A spool valve in an aluminium block needs a lining to run in. From the block's middle, rearward positive, passages open at −39 and −5 (air chambers, 10 mm each), −22 (exhaust) and +41 (supply). The block's bore grows from 32 mm at the front to 36 mm at the rear in 1 mm steps, one in front of each passage, at −45.5, −28.5, −11.5 and +5.5, and ends in a counterbore 39 mm across and 2.7 mm deep. Covers with gaskets 1.5 mm thick close both ends at ±57.5. The spool has PTFE rings 3.2 mm wide: one of 18 mm at −39, two of 25 mm at −5 and +44. It moves 5 mm each way and enters from the rear. Rubber stops, 29 mm over their corners and 4 mm thick, sit at both ends, against the covers. The air is unoiled, up to 8.3 bar. Quantity: 3,000 a year.

Dry PTFE rings want a hard, smooth, rustproof bore, so the sleeve is turned from 303 and honed last, after the holes are drilled and deburred. It steps from 25 to 18 mm at −26, with a lead-in for the small ring.

Two rings cross the chamber ports at every shift. I make each port a row of 14 holes of 2.5 mm, narrower than the ring, so the ring cannot drop in; together they give 69 mm², close to the 79 mm² of the passage. The supply holes are 5 mm and lie in a shallow relief, so that rings pass them freely at assembly.

Outside, collars follow the block's steps, with five O-ring grooves that separate the passages. The head is 2.5 mm thick, 0.2 mm less than its counterbore, and cannot hold the cover off its gasket. Each end has a shallow seat for the rubber stop.

The part in FreeCAD (millimetres):

```python
"""Valve sleeve."""

import FreeCAD as App
import Part
from FreeCAD import Vector

PLAY = 0.1  # comes off the diameters of the head and collars, to fit the block
BLOCK_Y = 57.5
PORT_PITCH, EXHAUST_Y = 17, -22
RIGHT_PORT_Y, LEFT_PORT_Y = EXHAUST_Y - PORT_PITCH, EXHAUST_Y + PORT_PITCH
PORT_D = 10
VALVE_BORES = (32, 33, 34, 35, 36)
SPOOL_SMALL = 18
SPOOL_LARGE = 25
BUMPER_SEAT = (29, 2.2)
SLEEVE_STEP, SLEEVE_WAIST, SLEEVE_FEED, SLEEVE_HOLE, SLEEVE_ROW = -26, 28, 30, 2.5, 14
SLEEVE_HEAD_D, SLEEVE_HEAD_Y = 39, BLOCK_Y - 2.5  # the rear cover holds the head in its counterbore
SLEEVE_RINGS = list(zip([EXHAUST_Y + k * PORT_PITCH for k in (-1.5, -0.5, 0.5, 1.5)] + [50], VALVE_BORES))
SLEEVE_PORTS = [(RIGHT_PORT_Y, PORT_D, 24), (EXHAUST_Y, PORT_D, SLEEVE_WAIST), (LEFT_PORT_Y, PORT_D, SLEEVE_WAIST), (SLEEVE_FEED, 32, 30)]
GROOVE_W, STATIC_DEPTH = 2.7, 1.6  # for 2 mm O-ring cord
LEAD_IN = (0.6, 1.2)


def led_in(d, start, end, inside=False):
    """A diameter from start to end, with a lead-in for seals at its start."""
    rise, run = LEAD_IN
    return [(d / 2 + (rise if inside else -rise), start), (d / 2, start + (run if end > start else -run)), (d / 2, end)]


SLEEVE_MOUTH = [(BUMPER_SEAT[0] / 2, BLOCK_Y), (BUMPER_SEAT[0] / 2, BLOCK_Y - BUMPER_SEAT[1])]
SLEEVE_BORE = (SLEEVE_MOUTH + led_in(SPOOL_LARGE, SLEEVE_MOUTH[1][1], SLEEVE_STEP, True) + led_in(SPOOL_SMALL, SLEEVE_STEP, -SLEEVE_MOUTH[1][1], True)
               + [(r, -z) for r, z in SLEEVE_MOUTH[::-1]])
SLEEVE_RELIEF = [(SPOOL_LARGE / 2 + depth, SLEEVE_FEED + z) for depth, z in ((0, 5), (0.6, 3.5), (0.6, -3.5), (0, -5))]  # the rings pass the feed holes free
SLEEVE_ENDS = [-BLOCK_Y - 1] + [port[0] for port in SLEEVE_PORTS] + [SLEEVE_HEAD_Y]
SLEEVE_COLLARS = [((a + b) / 2, b - a, d - PLAY) for a, b, d in zip(SLEEVE_ENDS, SLEEVE_ENDS[1:], VALVE_BORES)]
SLEEVE_GROOVES = [(z, GROOVE_W, d - 2 * STATIC_DEPTH) for z, d in SLEEVE_RINGS] + SLEEVE_PORTS
SLEEVE_HOLES = [(z, SLEEVE_HOLE, SLEEVE_ROW, 0) for z in (RIGHT_PORT_Y, LEFT_PORT_Y)] + [(EXHAUST_Y, 5, 8, 0), (SLEEVE_FEED, 5, 6, 0)]


def turned(points):
    """A solid of revolution from (r, z) points about z."""
    profile = Part.makePolygon([Vector(r, 0, z) for r, z in points + points[:1]])
    return Part.Face(profile).revolve(Vector(0, 0, 0), Vector(0, 0, 1), 360)


def grooved(blank, outside, grooves, holes=()):
    """A turned blank with its grooves and rings of cross holes."""
    part = blank
    for z, width, root in grooves:
        base = Vector(0, 0, z - width / 2)
        ring = Part.makeCylinder(outside, width, base).cut(Part.makeCylinder(root / 2, width, base))
        part = part.cut(ring)
    part = part.removeSplitter()
    for z, d, count, first in holes:
        hole = Part.makeCylinder(d / 2, outside, Vector(0, 0, z), Vector(1, 0, 0))
        for k in range(count):
            part = part.cut(hole.rotated(Vector(0, 0, 0), Vector(0, 0, 1), first + k * 360 / count))
    return part.removeSplitter()


outside = [((SLEEVE_HEAD_D - PLAY) / 2, z) for z in (-BLOCK_Y, BLOCK_Y)]

result = grooved(turned(outside + SLEEVE_BORE[:4] + SLEEVE_RELIEF + SLEEVE_BORE[4:]), SLEEVE_HEAD_D, SLEEVE_COLLARS + SLEEVE_GROOVES, SLEEVE_HOLES)
Part.show(result)
```
